The vacuum frame of a window lifter has an upright spine that meets a cross tube in a T. This part stiffens the joint from behind and carries a warning box. Datum: the spine's centre line at the frame's pivot height; x across, z up.

- Spine: 50 mm square tube, running down to z −362.
- Cross tube: 50 mm deep and 100 mm high, centred at z −412, 592 mm long. The backs of both tubes are flush.
- Warning box: 110 mm wide and 52 mm high, centred at (−92, −334), in front of this part and just above the cross tube. It has M5 threads 38 mm either side of its centre, and its cable leaves through the middle of its back.
- With the frame turned a quarter, half a pane's weight, 0.93 kN, acts along the cross tube.
- 20 frames a year, one each.

Because the tubes are flush at the back, a flat plate can lie on both. It is welded to the cross tube along the foot's lower edge and ends, and to the spine across the plate's top and along the spine's two sides; the rest of its edge stands clear of the tubes. I use 5 mm S355, laser cut. Even the narrow top, 50 × 5 mm, would see under 4 MPa in shear from 0.93 kN. Bending counts for more: the load acts 222 mm below the top, and 206 N m on a section modulus of 2083 mm³ would give 99 MPa if the plate carried it alone. S355 yields at 355 MPa and the spine shares the load, so the thickness is set by welding and by handling.

The outline is a broad foot that narrows upward. The foot is 300 mm wide and overlaps the cross tube by 48 mm, down to near its middle. Above it the plate tapers from 120 mm to the spine's own width at z −190, so that the stiffness fades out along the spine and doesn't end at a step.

The foot's upper edge, at z −305, lies just above the warning box, so the box has plate behind its whole back. Two 5.5 mm holes take its screws from behind, and a 16 mm hole between them passes the cable. The plate is symmetrical although only one side carries a box; the other wing braces the joint equally.

The part in OpenSCAD (millimetres):

```openscad
// Gusset, drawn lying flat: y is the brief's z (up), and z is the thickness, from the back face forward.

$fn = 96;
eps = 0.01;

THIN_PLATE = 5;
CLEAR = 5.5;  // M5
LEAD_HOLE = 16;
GUSSET = [[150, -410, 8], [150, -305, 8], [60, -305, 0], [25, -190, 5]];  // x, y, corner radius
SIGNAL_AT = [-92, -334];
SIGNAL_SCREW = 38;

// The right half of an outline, followed by its left half.
function symmetric(points) = concat(
    points,
    [for (k = [len(points) - 1 : -1 : 0]) [-points[k].x, points[k].y, points[k].z]]
);

function unit(v) = v / norm(v);

// The points of one outer corner, on an outline that runs counterclockwise.
function corner(before, here, after, radius) =
    radius == 0 ? [here] :
    let (
        back = unit(before - here),
        on = unit(after - here),
        half = acos(back * on) / 2,
        centre = here + unit(back + on) * radius / sin(half),
        start = atan2(back.x, -back.y),
        turn = 180 - 2 * half,
        steps = ceil($fn * turn / 360)
    )
    [for (k = [0 : steps])
        let (a = start + turn * k / steps)
        centre + radius * [cos(a), sin(a)]];

// The face inside points [x, y, corner radius].
module corners(points) {
    n = len(points);
    spots = [for (p = points) [p.x, p.y]];
    polygon([
        for (k = [0 : n - 1])
            each corner(spots[(k + n - 1) % n], spots[k], spots[(k + 1) % n], points[k].z)
    ]);
}

module drill(d, places) {
    for (at = places)
        translate([at.x, at.y, -eps])
            cylinder(d = d, h = THIN_PLATE + 2 * eps);
}

signal_screws = [for (side = [1, -1]) SIGNAL_AT + [side * SIGNAL_SCREW, 0]];

difference() {
    linear_extrude(THIN_PLATE) corners(symmetric(GUSSET));
    drill(CLEAR, signal_screws);
    drill(LEAD_HOLE, [SIGNAL_AT]);
}
```
